Radio-frequency leakage between a metal cable plug and a switch panel is stopped by this piece, which lies on the plug's shoulder, 29.8 by 17.2 mm. From that shoulder a central land of 28.2 by 15 mm rises 0.75 mm and stops on the panel; three noses, together 27 by 15 mm, run on from it through the panel; small barbs on the middle nose, 0.5 mm proud of the land's two long sides, begin 1.0 mm from the shoulder, and the piece must pass over them once and then stay behind them. Fixing screws pass with their nearest surface 15.1 mm either side of centre. Dry air reaches 60 °C, the plug is mated 200 times, and 200,000 pieces a year are required.

The land fixes the closed gap at 0.75 mm. A 1 mm thick ring is then squeezed by 25% and no more, whatever the torque on the screws.

It has to open over the barbs, from 14.7 mm to 16 mm, and spring back. Its long sides bow out for that, and the rubber itself stretches little: most on the land, which is 86.4 mm round against the opening's 85.2 mm, or 1.4%. Silicone does that, and a conductive filler makes it a screen. The opening is 27.9 × 14.7 mm, 0.3 mm under the land each way, so the ring grips it.

Beside the land the shoulder is only (29.8 - 28.2) / 2 = 0.8 mm wide. That sets the web at 0.8 mm, which keeps it backed by metal and clear of the screws. So narrow a web would not cut cleanly with a steel-rule die, so the ring is pressed in a shut mould. The back is flat on the parting. The front edges are rounded by 0.35 mm, which gives the rubber room to spread when the panel closes on it.

The model, in CadQuery:

```python
"""Shield gasket."""

import cadquery as cq

NOSE_H = 7.5
GASKET_T, GASKET_WEB, GASKET_R, GASKET_GRIP = 1, 0.8, 0.35, 0.15
STOP_W = 28.2

width, height = STOP_W - 2 * GASKET_GRIP, 2 * (NOSE_H - GASKET_GRIP)

gasket = (
    cq.Workplane("XY")
    .rect(width + 2 * GASKET_WEB, height + 2 * GASKET_WEB)
    .extrude(GASKET_T)
    .edges("|Z")
    .fillet(GASKET_WEB / 2)
    .faces(">Z")
    .workplane()
    .rect(width, height)
    .cutThruAll()
    .faces(">Z")
    .edges()
    .fillet(GASKET_R)
)

result = gasket
```
